Two straps close a knee brace behind the thigh, and the lower one would cut into the muscle when the knee is bent. A cushion is needed inside it. Heights are from the lower strap's middle; radii are from the centre of the arc that the straps follow behind the leg.
- Lower strap: 32 mm wide, inner face at radius 106.5 mm over the middle 8°, and drawn straight from there toward the sides. The cushion travels with this strap.
- Upper strap: 32 mm wide, middle 31 mm higher, inner face at radius 114 mm. It may press inward too.
- Pull in the lower strap: up to about 340 N.
- The hollow of the knee stays free: nothing lower than 30 mm below the datum.
- Worn over trousers or on skin, with sweat.
- One shape must serve both legs; 20,000 a year.

Bare, the lower strap would press with 340 N / (106.5 × 32 mm), about 0.1 MPa. Soft foam 6 mm thick spreads the pull by about its own thickness above and below the strap, over 32 + 2 × 6 = 44 mm, and brings the pressure down to about 340 / (100.5 × 44), or 0.077 MPa. So the cushion covers the webbing's edges and takes off nearly a quarter of the pressure, but doesn't halve it. Its height of 72 mm is for the upper strap: set from 24 mm below the datum to 48 above, it lies inside both straps at the middle of the thigh and stays clear of the knee's hollow.

It is hot pressed from cloth-faced foam, 6 mm thick, already curved to 106.5 mm on its outer face. It spans 60°, about 108 mm along the arc. The strap as drawn touches it only in the middle and stands 11 to 13 mm off its ends; foam and webbing both bend easily, and the pull lays them together on the leg.

The edge is pressed to a flat seam 3.4 mm thick, so the cushion ends in a step of 3.4 mm instead of 6. The corners are rounded over the last 15 mm, where a square corner would dig in. The shape is symmetric, and one mould serves right and left.

CAD program (CadQuery, mm):

```python
"""Thigh pad, drawn about the centre of the lower strap's arc, +Y to the back. z = 0 is the pad's middle, 12 above the lower strap's."""

import math
import cadquery as cq

LINER = 6
SEAM = 3.4  # thickness of the flat seam round a cushion
SEAM_WIDTH = 3
PILLOW = 6  # width over which a cushion rises from its seam
STRAP = 2
BRANCH = (4.5, 7.5)  # the lower thigh strap is sewn inside the upper one's folded end: how far inside it runs there, and behind the leg
THIGH_BACK = (-5, -58, 115)  # the arc behind the leg with the strap pulled snug: centre and radius
CALF_BACK = (-15, -20, 75)
LOWER_BACK = (*THIGH_BACK[:2], THIGH_BACK[2] - BRANCH[1])
PADS = {"thigh": (LOWER_BACK, 30, 72, 75, 0), "calf": (CALF_BACK, 27, 46, -123.5, 8)}  # arc, half angle, height, middle, turn


def steps(start, end, parts):
    return [start + (end - start) * k / parts for k in range(parts + 1)]


def flow(rows, at):
    """A table's values between its rows, on a curve that never overshoots them."""
    k = min(max(sum(row[0] <= at for row in rows) - 1, 0), len(rows) - 2)
    span = rows[k + 1][0] - rows[k][0]
    t, values = (at - rows[k][0]) / span, []
    for i in range(1, len(rows[0])):
        rates = [(rows[j + 1][i] - rows[j][i]) / (rows[j + 1][0] - rows[j][0]) for j in (max(k - 1, 0), k, min(k + 1, len(rows) - 2))]
        p, q = (2 * a * b / (a + b) * span if a * b > 0 else 0 for a, b in zip(rates, rates[1:]))
        values.append((1 + 2 * t) * (1 - t) ** 2 * rows[k][i] + t * (1 - t) ** 2 * p + t * t * (3 - 2 * t) * rows[k + 1][i] + t * t * (t - 1) * q)
    return values


def cushion(surface, outline, radius, sections):
    """Pressed foam with a flat seam all round. surface(angle, z, offset) lies about its middle; radius turns angles into lengths."""
    per_degree = math.radians(radius)
    fine = [(a * per_degree, *flow(outline, a)) for a in steps(outline[0][0], outline[-1][0], 800)]
    border = [(u, z) for u, low, high in fine for z in (low, high)]
    run = [0]
    for a, b in zip(fine, fine[1:]):
        run.append(run[-1] + math.hypot(b[0] - a[0], (b[1] - a[1]) / 2, (b[2] - a[2]) / 2))
    rings = []
    for s in steps(0, run[-1], sections):
        u, low, high = fine[min(sum(r <= s for r in run), len(fine)) - 1]
        inward = [d * min(1, (high - low) / 50) for d in (0.6, 2, 4.2, 7.5, 13)]
        heights = [*(low + d for d in inward), *steps(low + inward[-1], high - inward[-1], 4)[1:-1], *(high - d for d in reversed(inward))]
        halves = []
        for z in heights:
            away = min(*(math.dist((u, z), p) for p in border), u - fine[0][0], fine[-1][0] - u)
            rise = min(max((away - SEAM_WIDTH) / PILLOW, 0), 1)
            halves.append((SEAM + (LINER - SEAM) * math.sin(rise * math.pi / 2)) / 2)
        halves[0] = halves[-1] = 0.38 * SEAM
        angle = u / per_degree
        foot, head = surface(angle, low, 0), surface(angle, high, 0)
        normal = surface(angle, (low + high) / 2, 1) - surface(angle, (low + high) / 2, 0)
        across = normal.cross(head - foot).normalized()
        sides = []
        for way in (1, -1):
            points = [foot, *(surface(angle, z, way * h) for z, h in zip(heights, halves)), head]
            flat = [p - across * across.dot(p - foot) for p in points]
            lean = (head - foot).normalized() * 0.15
            sides.append(cq.Edge.makeSpline(flat, tangents=[lean + normal * way * 1.3, lean - normal * way * 1.3], parameters=list(range(len(flat))), scale=False))
        rings.append(cq.Wire.assembleEdges(sides))
    return cq.Solid.makeLoft(rings)


def pad_radius(name):
    return PADS[name][0][2] - STRAP / 2 - LINER / 2


name = "thigh"

_, half, height, *_ = PADS[name]
radius = pad_radius(name)
corner = [(half - math.degrees(along / radius), height / 2 - drop) for along, drop in ((0, 10), (2, 5.5), (7, 1.5), (15, 0))]
outline = [(way * a, -z, z) for way, rows in ((-1, corner), (1, corner[::-1])) for a, z in rows]


def surface(angle, z, offset):
    turn = math.radians(angle)
    return cq.Vector(-(radius + offset) * math.sin(turn), (radius + offset) * math.cos(turn), z)


result = cq.Workplane(obj=cushion(surface, outline, radius, 28))
```
